This is the right side of a small robot's frame, between a steel floor and top plate 102 mm apart; 300 are needed a year. Measure x from mid-length toward the nose, height from the floor, and y from the centreline. A battery with its pad needs the inner face at y 98 for x ±55, but suspension brackets seat at y 50, at x ±200, with M5 screws 21 and 65 high, and the steered tyres swing in to y 92 near x 129. Each bracket brings 93 N from a wheel 106 mm further out. Both plates have slots at x ±185, 10.3 mm long and from y 42.85 to 50.15, which the wall shares with a 5 mm plate behind it, tapped for the bracket screws. These pass through: a tie rod gaiter (36 mm hole, x 158, height 30), a motor lead bushing (12 mm with 10.8 mm flats, panel up to 2.4 mm, x -144, height 51), two 12 mm fuse holders (x 80, heights 33 and 59), a 9 mm cable bush (x 28, height 83), and 10 mm grommets slid in from both ends (x ±248, height 62.5). End covers of 1.5 mm sheet stand upright with their outer faces at x ±264, from height 51 to 80, and slope inward at 45 degrees below and 40 above, both from the horizontal. Inside the lower slopes the floor turns up in 2 mm lips, 18 mm long, and the wall must end behind them.

The wall must be wide at the battery and narrow at the wheels, so one sheet steps from y 100 to y 50 through a slanted flat at each end. Four bends of 55 degrees do this without a seam, and they stiffen the wall.

I use 2 mm DC01 steel, laser-cut: it bends and welds well, and the lead bushing still snaps into it. Each wheel twists its bracket by 93 N × 0.106 m = 10 N m at rest. The sheet alone shouldn't carry that, so its 5.8 mm holes let the M5 screws pass to a thicker plate behind, with play for welding errors.

Tenons 10 mm wide and 1.8 mm long place the wall in both plates before welding. The ends are cut at 45 and 40 degrees to follow the covers. The light grommets get open notches, so that a cover comes off with its leads. The fuse holes are 12.6 mm, which leaves room for the coating.

CAD program (CadQuery, mm):

```python
"""Right wall. The origin is at mid-length, level with the floor, on the outer face of the middle flat, 100 from the centreline.

In the constants, x runs toward the tail, y from the centreline and z up from the ground; the floor lies at FLOOR_Z.
"""

import math
import cadquery as cq

STRAIN_RELIEF_BUSH_HOLE = 12  # panel hole, diameter
STRAIN_RELIEF_BUSH_FLATS = 10.8  # panel hole, across its two flats
AXLE_X = 200
PIVOT_Z = 61
BRACKET_SCREWS = (25, 69)  # above the lower pivot
SERVO_X = -118
CRANK_L = 40
INNER_BALL_X = SERVO_X - CRANK_L
GAITER_D = 36
GAITER_Z = 95
AXLE_PORT = 9
STEEL = 2
FLOOR_Z = 63 + STEEL
DECK_Z, DECK_T, SHEET = 171, 2, 1.5
TOP_Z = DECK_Z - DECK_T
WALL_H = TOP_Z - STEEL - FLOOR_Z
TUB_X, TUB_Y, SPINE_Y, TAPER = 93, 100, 50, 55
SPINE_X = TUB_X + (TUB_Y - SPINE_Y) / math.tan(math.radians(TAPER))
SEAM = 0.5  # between the walls and the fascias
DOUBLER_W = 40
TENON_W = 10
TENON_L = 1.8
TENON_X = AXLE_X - (DOUBLER_W - TENON_W) / 2
MOTOR_LEAD, RADIO_LEAD = (144, 116), (-28, 148)  # x, z
LIGHT_LEAD, LIGHT_NOTCH = (248, 127.5), 10  # open at the wall's end, so that a fascia comes off with its leads
FASCIA_X = 264
FASCIA_LOW = 116
FASCIA_HIGH = 145
PANEL_ANGLE = 40
PANEL_PLAY = 0.6
WALL_END = FASCIA_X - SHEET - SEAM
FLOOR_END = FASCIA_X - (FASCIA_LOW - FLOOR_Z) - (SHEET + STEEL) * math.sqrt(2)
TOP_END = FASCIA_X - (TOP_Z - FASCIA_HIGH) / math.tan(math.radians(PANEL_ANGLE)) - SHEET / math.sin(math.radians(PANEL_ANGLE))
FUSE_D = 12
FUSE_X = -80
FUSE_ZS = (124, 98)
WIDE = {4: 5, 5: 5.8}  # clearance holes that meet bent or welded work
SIDES = (-1, 1)


def tan(degrees):
    return math.tan(math.radians(degrees))


def sin(degrees):
    return math.sin(math.radians(degrees))


def across(half):
    """An outline from its half at +x."""
    return [*half, *[(-x, y) for x, y in reversed(half) if x]]


FUSE_HOLES = [(-FUSE_X, z - FLOOR_Z) for z in FUSE_ZS]


def tenon(x, y, way):
    """The corners of a tenon on the lower edge (way 1) or the upper edge (way -1) of an outline."""
    return [(x - way * TENON_W / 2, y), (x - way * TENON_W / 2, y - way * TENON_L), (x + way * TENON_W / 2, y - way * TENON_L), (x + way * TENON_W / 2, y)]


# x along the frame, y up from the floor, z outward; the nose lies toward x

# The bent sheet, seen from above, longer and taller than the wall
spine = SPINE_Y - TUB_Y
miter = STEEL * tan(TAPER / 2)
section = across([
    (TUB_X, 0), (SPINE_X, spine), (FASCIA_X, spine),
    (FASCIA_X, spine - STEEL), (SPINE_X - miter, spine - STEEL), (TUB_X - miter, -STEEL),
])
# across() runs back along the other side, so the two faces are put in order here
outer_face = across(section[:3][::-1])
inner_face = across(section[3:6])
sheet = cq.Workplane("XZ").polyline(outer_face + inner_face[::-1]).close().extrude(TOP_Z, both=True)


def at_bend(edge):
    return abs(edge.Center().x) < SPINE_X + 1


# The inside radius of a bend is the sheet's thickness
sheet = sheet.edges("|Y and (not (>Z or <Z))").filter(at_bend).fillet(STEEL)
sheet = sheet.edges("|Y and (>Z or <Z)").filter(at_bend).fillet(2 * STEEL)

# The outline, seen from the side
top = TOP_END + STEEL / tan(PANEL_ANGLE) - SEAM / sin(PANEL_ANGLE)
outline = across([
    *tenon(TENON_X, 0, 1), (FLOOR_END - 1, 0), (FLOOR_END + 1, 1), (WALL_END, WALL_END - FLOOR_END),
    (WALL_END, WALL_H - (WALL_END - top) * tan(PANEL_ANGLE)), (top, WALL_H), *tenon(TENON_X, WALL_H, -1),
])
wall = cq.Workplane("XY").polyline(outline).close().extrude(TUB_Y, both=True).intersect(sheet)

wall = wall.pushPoints([(way * AXLE_X, PIVOT_Z + z - FLOOR_Z) for way in SIDES for z in BRACKET_SCREWS]).hole(WIDE[5])
wall = wall.pushPoints([(-INNER_BALL_X, GAITER_Z - FLOOR_Z)]).hole(GAITER_D)
wall = (
    wall.pushPoints([(way * WALL_END, LIGHT_LEAD[1] - FLOOR_Z) for way in SIDES])
    .slot2D(2 * (WALL_END - LIGHT_LEAD[0]) + LIGHT_NOTCH, LIGHT_NOTCH)
    .cutBlind(-TUB_Y)
)

motor_lead = cq.Workplane("XY", origin=(-MOTOR_LEAD[0], MOTOR_LEAD[1] - FLOOR_Z, 0))
wall = wall.cut(
    motor_lead.circle(STRAIN_RELIEF_BUSH_HOLE / 2).extrude(-TUB_Y)
    .intersect(
        cq.Workplane(motor_lead.plane)
        .rect(2 * STRAIN_RELIEF_BUSH_HOLE, STRAIN_RELIEF_BUSH_FLATS)
        .extrude(-TUB_Y)
    )
)

wall = wall.pushPoints([(-RADIO_LEAD[0], RADIO_LEAD[1] - FLOOR_Z)]).hole(AXLE_PORT)  # for the cable bush
wall = wall.pushPoints(FUSE_HOLES).hole(FUSE_D + PANEL_PLAY)

result = wall
```
